- One side of a spray drone's landing gear, which also carries the tank's tray and a spray boom.
- Datum: in the gear's own plane, which leans inward by 13.7 degrees; y fore and aft, nose negative; z up from the centre line of the part on the ground.
- Frame: a saddle for 35 mm tube at z 774, with M8 bolts at y -235, -120, -30 and 85.
- Tray: clamps for 35 mm tube at z 645, y -338 and 251.
- Boom bracket: a 35 mm clamp at z 256, y 404. Work lamp: an M8 bolt at z 416, y -402.
- Landing at 2 g: 1,220 N on each of two feet, which stand 183 mm outboard of the saddle.
- Stubble, mud, fertiliser.
- 600 a year.

The feet stand 183 mm outboard, so each leg bends with 1,220 x 0.183 = 223 N·m. Tube of 35 x 2 mm has a modulus of 1,619 mm³, which gives 138 MPa. Bending within the loop's plane comes on top, so a drop test has to confirm it.

One length of 6061 tube, about 3 m, makes the whole loop without a weld. Eight bends share one radius of 78 mm, so one bending die does them all. That is tight for hardened tube, so it is bent in the softer T4 temper and aged to T6 afterwards. Annealed tube will not do, as ageing alone does not harden it.

The ends meet at the top with a 44 mm gap, which the saddle bridges with two bolts on each side. The lower run rises 80 mm in the middle, so the loop stands on two separate feet and does not rock on a ridge. Holes of 12.2 mm in one wall admit spacers that keep the M8 bolts from crushing the tube. Tray and boom are clamped, so the legs have no holes there.

The part in CadQuery (millimetres):

```python
"""Skid loop."""

import math
import cadquery as cq

CLEAR = {3: 3.4, 4: 4.5, 5: 5.5, 6: 6.6, 8: 9}


def tan(degrees):
    return math.tan(math.radians(degrees))


SIDE_BEAM_Y = -75
SKID_D = 35
SKID_WALL = 2
LOOP_H = 774
HUMP_H = 80
SKID_BEND = 78
FRONT_FOOT, FRONT_TOP, REAR_FOOT, REAR_TOP = -520, -301, 505, 200
LOOP = [(SIDE_BEAM_Y - 22, LOOP_H), (FRONT_TOP, LOOP_H), (FRONT_FOOT, 0), (-295, 0), (-174, HUMP_H), (65, HUMP_H), (180, 0), (REAR_FOOT, 0), (REAR_TOP, LOOP_H), (SIDE_BEAM_Y + 22, LOOP_H)]
FRONT_RAKE = math.degrees(math.atan2(FRONT_TOP - FRONT_FOOT, LOOP_H))


def on_leg(foot, rake, height):
    """A place on a leg's centre line in the loop's frame, with z up the leg."""
    return cq.Location((0, foot + height * tan(rake), height), (1, 0, 0), -rake)


SKID_BOLTS = (-160, -45, 45, 160)
SKID_SPACER = (8.4, 12, 32)
LAMP_AT = on_leg(FRONT_FOOT, FRONT_RAKE, 416)
LAMP_BOLT = LAMP_AT * cq.Location((0, SKID_D / 2, 0), (1, 0, 0), -90)

path = cq.Wire.makePolygon([cq.Vector(0, y, z) for y, z in LOOP]).fillet(SKID_BEND)
loop = (
    cq.Workplane("XZ", origin=(0, *LOOP[0]))
    .circle(SKID_D / 2)
    .circle(SKID_D / 2 - SKID_WALL)
    .sweep(path)
)

for d, depth in ((CLEAR[8], SKID_D), (SKID_SPACER[1] + 0.2, SKID_D / 2)):
    skid_holes = (
        cq.Workplane("XY", origin=(0, SIDE_BEAM_Y, LOOP_H - SKID_D / 2))
        .pushPoints([(0, y) for y in SKID_BOLTS])
        .circle(d / 2)
        .extrude(depth)
    )
    lamp_hole = cq.Workplane(cq.Plane(LAMP_BOLT)).circle(d / 2).extrude(-depth)
    loop = loop.cut(skid_holes).cut(lamp_hole)

result = loop
```
